Four legs carry a 28 kg spraying drone, and its tank hangs between them. Datum for one leg is the centre of the 16 mm rail at its top. All cross tubes are 16 mm and run fore and aft:

| Tube | Down | Outward |
|---|---|---|
| Tie | 45.7 mm | 5.6 mm |
| Brace, holds the tank | 253.1 mm | 31.1 mm |
| Skid | 416.5 mm | 122.1 mm |

Moulded fittings with 16 mm bores join them. At tie and brace they grip the leg for 19 mm each way. At rail and skid they hold its ends, with 5.8 mm pegs from the leg's inner and outer sides, 18 mm from the cross tube's centre. The brace's fitting hangs on a 4 mm pin, parallel to the brace and 11.5 mm above it along the leg.

A hard landing pushes up with 340 N at the skid. From 165 mm down, the tank reaches 1 mm outward of the datum. Wet fields, fertiliser, 2,000 legs a year.

Rail, tie and brace lie on one line that leans 7 degrees, while the skid lies much farther out. One knee is enough: the thigh follows the line and the shin leans 34 degrees.

The leg is 6061-T6 tube, 16 x 2 mm, bent once and drilled afterwards, so that the bend doesn't distort the holes. The knee's radius is 66 mm. Its curve begins 274 mm down the leg, just below the brace's fitting, which needs straight tube.

The skid is 122 mm outward of the rail, so if the brace gives no support, landing gives 340 N x 122 mm = 41 N m. With a section modulus of 275 mm³ that is 151 MPa, just over half of yield. At the upper peg holes the modulus falls to about 142 mm³, so there the fitting must share the load.

The pin's hole is reamed to 3.98 mm for a press fit. It lies in the neutral plane, where bending hardly loads it. Both ends stop 8.5 mm from the cross tubes' centres, 0.5 mm clear of them, and have 6 mm holes for the pegs.

The model, in CadQuery:

```python
"""Leg. Down the z axis from the rail's centre, with the shin bent toward +x, which is outward.

The z axis follows the thigh: on the drone it leans 7 degrees from the vertical."""

from math import cos, radians, sin, tan
import cadquery as cq

ARM_Z = 434                       # rail's centre above the floor
DOWEL_HOLE = 3.98
GEAR_D = 16
LEG_WALL = 2
LEG_LEAN = 7
SHIN_LEAN = 34
THIGH = 290
KNEE_R = 66
BRACE_AT = 255
FOOT_D = 25
FOOT_SOLE = 5   # the skid wears foam, thicker below than beside: its fittings stand 6.5 above the floor, and stay off it to 8 g
SHIN = (ARM_Z - THIGH * cos(radians(LEG_LEAN)) - FOOT_D / 2 - FOOT_SOLE) / cos(radians(SHIN_LEAN))
PEG_HOLE = 6
PEG_BRANCH = 18
END_PLAY = 0.5
LEG_PIN_UP = 11.5


def cross_hole(d, z, plane="YZ"):
    """A drilled hole's room, through a tube on the z axis, along the plane's normal."""
    return cq.Workplane(plane, origin=(0, 0, z)).circle(d / 2).extrude(GEAR_D / 2 + 1, both=True)


def on_shin(along):
    """A point of the shin's axis in the XZ plane, by its distance from the knee's corner."""
    bend = radians(SHIN_LEAN - LEG_LEAN)
    return along * sin(bend), -THIGH - along * cos(bend)


TUBE_SHORT = GEAR_D / 2 + END_PLAY   # a tube's end, from the centre of the tube that it meets
KNEE_CUT = KNEE_R * tan(radians(SHIN_LEAN - LEG_LEAN) / 2)   # from the knee's corner to the ends of its arc

path = (
    cq.Workplane("XZ")
    .moveTo(0, -TUBE_SHORT)
    .lineTo(0, KNEE_CUT - THIGH)
    .tangentArcPoint(on_shin(KNEE_CUT), relative=False)
    .lineTo(*on_shin(SHIN - TUBE_SHORT))
)

shin_hole = (
    cross_hole(PEG_HOLE, PEG_BRANCH - SHIN)
    .rotate((0, 0, 0), (0, 1, 0), LEG_LEAN - SHIN_LEAN)
    .translate((0, 0, -THIGH))
)

result = (
    cq.Workplane("XY", origin=(0, 0, -TUBE_SHORT))
    .circle(GEAR_D / 2)
    .circle(GEAR_D / 2 - LEG_WALL)
    .sweep(path)
    .cut(cross_hole(PEG_HOLE, -PEG_BRANCH))
    .cut(shin_hole)
    .cut(cross_hole(DOWEL_HOLE, LEG_PIN_UP - BRACE_AT, "XZ"))
)
```
